- The ring on which a ball shuts off water at 345 bar (520 bar in proof).
- Datum: the shoulder the ring rests on, at the bottom of an 11.0 mm pocket. The shoulder has an 8.5 mm hole.
- Ball: hardened, 7.94 mm, on the side away from the shoulder. Water force on the ball may not pass 1.1 kN at 345 bar.
- A plug's skirt, 9 mm inside and 11.5 mm outside, ends 4.7 mm above the shoulder and keeps the ring from lifting out.
- A 4 mm pin passes through to lift the ball; at least 15 mm² must stay open round it.
- No water may pass round the outside.
- Hot water to 150 °C, fitted by hand. 50,000 a year.

The bore is caught between two limits. At 6 mm it leaves 15.7 mm² round the pin, and the water presses the ball on with 975 N; much either way breaks one of them.

The ball seals on the sharp edge of the bore, which therefore has no chamfer and must stay hard. The ring is 420 stainless, turned, hardened, then ground in the bore and on both faces. It is the same from either side, so it can't be fitted upside down.

At 4.5 mm thick it has 0.2 mm of end play under the skirt, so the plug never clamps it; pressure holds it on the shoulder. A central groove carries a 7.66 x 1.78 O-ring, squeezed about 19% in the pocket, to seal the outside. The groove leaves 1.05 mm of metal to the bore. Small chamfers on the outer edges help the ring into its pocket.

The model, in OpenSCAD:

```openscad
// Seat.

$fn = 96;

SEAT_OD = 11;
SEAT_BORE = 6;
SEAT_THICK = 4.5;
FIT = 0.05;
SEAT_GROOVE = [8.1, 1.05, 3.45]; // root diameter, start, end
SEAT_RING = [SEAT_OD - FIT, SEAT_BORE, 0.2]; // outside, bore, edge
eps = 0.01;

function grooved(d, groove) =
    let (root = groove[0], start = groove[1], end = groove[2])
    [[d, start], [root, start], [root, end], [d, end]];

module ring(length, outside, bore, edge) {
    r = outside / 2;
    difference() {
        rotate_extrude()
            polygon([
                [0, 0],
                [r - edge, 0],
                [r, edge],
                [r, length - edge],
                [r - edge, length],
                [0, length]
            ]);
        translate([0, 0, -eps])
            cylinder(d = bore, h = length + 2 * eps);
    }
}

// Half the groove's section, from (diameter, z) points
module groove() {
    rotate_extrude()
        polygon([for (p = grooved(SEAT_OD, SEAT_GROOVE)) [p[0] / 2, p[1]]]);
}

difference() {
    ring(SEAT_THICK, SEAT_RING[0], SEAT_RING[1], SEAT_RING[2]);
    groove();
}
```
